The lower half of a camera drone's nose cover closes the gap between a 1.5 mm thick floor plate and the canopy. Heights are from the plate's underside; y runs tailward from the rotor centre. The plate's front edge runs from (±21, −174.5) in an arc through (±49, −158.7) to (±75, −137.5); at y = −135 the plate steps out to x = ±87. It has 3.2 mm screw holes at (0, −168) and (±39, −157), and free ones at (±58, −145). On it stand 6 mm spacers at (±23, −156) and (±52, −134.5), and 5.7 mm screw heads at (±68.5, −135). The canopy's rim, 24.5 mm up, runs from (±24.5, −188.5) in an arc through (±55, −175) to (±86, −146), then back. Arm screws begin at y = −133.5. The cover takes knocks in handling and stands in strong sun; 500 a year.

A visible, curved shell at 500 a year suits injection moulding, and ASA keeps its colour and toughness in sunlight. The walls lean outward from plate to canopy, by 11.5 mm at the nose, so the shell leaves the mould without slides. The wall is 1.5 mm, and the top stops 0.4 mm below the canopy as an even seam.

The rim wraps the plate's edge and hides it; there the wall thins to about 0.8 mm at its lower edge. Inside, a 1.5 mm ledge lies on the plate and carries three bosses, 8.5 mm high, for tapping screws from below.

The side wings reach well beyond the outer screws. A peg on each side drops into the free plate holes and holds the wing against a sideways knock. Five ribs, tapering from 0.9 to 0.6 mm, brace the wall from the ledge. Their foot is 60% of the wall's thickness, as is usual; at 1.2 mm it would be 80%, and sink marks might show outside. A ledge as thick as the wall it joins might mark it too, just above the lower edge, so a strip of it at least 2 mm wide along the wall is thinned from above to 0.9 mm, and the ribs bridge that strip. The shell ends near y = −136, about 2 mm ahead of the arm screws and 0.6 mm ahead of the plate's step.

The model, in build123d:

```python
"""Chin. Its rim wraps the lower plate's edge; a gusseted ledge lies on the plate, with three screw bosses and two pegs.

z = 0 is the floor under the standing drone; the plate's underside is at z = 128.5.
"""

import functools
import math
from build123d import *

ARM_Z = 145                         # arm centres above the floor
LOWER_T = 1.5
ARM_H = 30
LOWER_TOP = ARM_Z - ARM_H / 2
LOWER_Z = LOWER_TOP - LOWER_T
SHELL_WALL = 1.5
SHELL_INSET = 1.7                   # the wall measured level
BELT_Z = ARM_Z + 8
CHIN_TOP = BELT_Z - 0.4             # seam under the canopy
CHIN_PLAN = ((22, -177), (50, -161), (78, -138), (79, -70))
BELT_PLAN = ((24.5, -188.5), (55, -175), (86, -146), (88, -70))
SHELL_END_Y = -136                  # the side walls stop ahead of the arms
CHIN_SCREWS = ((-39, -157), (0, -168), (39, -157))
CHIN_BOSS_D, CHIN_BOSS_H, CHIN_PILOT, CHIN_LUG_W = 5.6, 8.5, 2.3, 9
CHIN_LEDGE_W, CHIN_LEDGE_T, CHIN_LEDGE_END = 10, 1.5, -139.5          # lies on the lower plate
CHIN_STRIP_W, CHIN_STRIP_T = 2.6, 0.9   # thin strip of the ledge against sink marks: from the foot's outline, 2 mm of it clear of the wall
CHIN_PEG, CHIN_PEG_D = (58, -145), 2.8                                # holds each wing against a knock
CHIN_GUSSETS = ((0, -170, 0), (40, -159, 25), (61, -142, 40))         # x, y of the toe, angle
GUSSET_T, GUSSET_L, GUSSET_H = (0.9, 0.6), (26, 12), 19               # at the foot and at the top
MIN_Z = (Align.CENTER, Align.CENTER, Align.MIN)
MAX_Z = (Align.CENTER, Align.CENTER, Align.MAX)


def sin(angle):
    return math.sin(math.radians(angle))


def cos(angle):
    return math.cos(math.radians(angle))


def both(*points):
    """Each point and its mirror image across the centre line."""
    return [(side * p[0], *p[1:]) for p in points for side in (-1, 1)]


def shell_plan(plan, z, inset=0.0):
    nose, bow, shoulder, tail = plan
    left = [(-x, y) for x, y in plan]
    with BuildSketch(Plane.XY.offset(z)) as sketch:
        with BuildLine():
            Line(left[0], nose)
            ThreePointArc(nose, bow, shoulder)
            Polyline(shoulder, tail, left[3], left[2])
            ThreePointArc(left[2], left[1], left[0])
        make_face()
        if inset:
            offset(amount=-inset, kind=Kind.INTERSECTION)
    return sketch.sketch.face()


@functools.cache
def chin_body(wall=0.0):
    """The chin's outer form, or with a wall the room above the lower plate."""
    inset = SHELL_INSET if wall else 0
    with BuildPart() as part:
        loft([shell_plan(CHIN_PLAN, LOWER_Z, inset), shell_plan(BELT_PLAN, CHIN_TOP, inset)], ruled=True)
        if wall:
            split(bisect_by=Plane.XY.offset(LOWER_TOP), keep=Keep.TOP)
    return part.part


def gusset():
    """A drafted rib that rises from its toe at the origin toward -y."""
    with BuildPart() as part:
        for z, thickness, length in zip((0, GUSSET_H), GUSSET_T, GUSSET_L):
            with BuildSketch(Plane.XY.offset(z)):
                with Locations((0, -GUSSET_L[0])):
                    Rectangle(thickness, length, align=(Align.CENTER, Align.MIN))
        loft(ruled=True)
    return part.part


room = chin_body(SHELL_WALL)
with BuildPart() as lugs:
    with BuildSketch(Plane.XY.offset(LOWER_TOP)):
        with Locations((0, CHIN_LEDGE_END)):
            Rectangle(200, 60, align=(Align.CENTER, Align.MAX))
        add(shell_plan(CHIN_PLAN, 0, CHIN_LEDGE_W), mode=Mode.SUBTRACT)
        with Locations(*CHIN_SCREWS):
            Circle(CHIN_LUG_W / 2)
    extrude(amount=CHIN_LEDGE_T)
    with BuildSketch(Plane.XY.offset(LOWER_TOP + CHIN_STRIP_T)):
        Rectangle(400, 400)
        add(shell_plan(CHIN_PLAN, 0, CHIN_STRIP_W), mode=Mode.SUBTRACT)
    extrude(amount=CHIN_LEDGE_T, mode=Mode.SUBTRACT)    # before the ribs, which bridge the strip
    for x, y, angle in [*CHIN_GUSSETS, *((-x, y, -angle) for x, y, angle in CHIN_GUSSETS if x)]:
        add(Location((x, y, LOWER_TOP), (0, 0, angle)) * gusset())
    with Locations(*[(x, y, LOWER_TOP) for x, y in CHIN_SCREWS]):
        Cone(CHIN_BOSS_D / 2 + 0.2, CHIN_BOSS_D / 2, CHIN_BOSS_H, align=MIN_Z)
with BuildPart() as part:
    add(chin_body())
    add(room - lugs.part, mode=Mode.SUBTRACT)
    extrude(room.faces().sort_by(Axis.Z)[0], amount=LOWER_T, dir=(0, 0, -1), mode=Mode.SUBTRACT)
    with Locations(*both((*CHIN_PEG, LOWER_TOP))):
        Cone(CHIN_PEG_D / 2 - 0.1, CHIN_PEG_D / 2, LOWER_T - 0.1, align=MAX_Z)
    with Locations(*[(x, y, LOWER_TOP) for x, y in CHIN_SCREWS]):
        Cone(CHIN_PILOT / 2 - 0.08, CHIN_PILOT / 2 + 0.08, CHIN_BOSS_H, align=MIN_Z, mode=Mode.SUBTRACT)
    split(bisect_by=Plane(origin=(0, SHELL_END_Y, BELT_Z), z_dir=(0, cos(1), sin(1))), keep=Keep.BOTTOM)

result = part.part
```
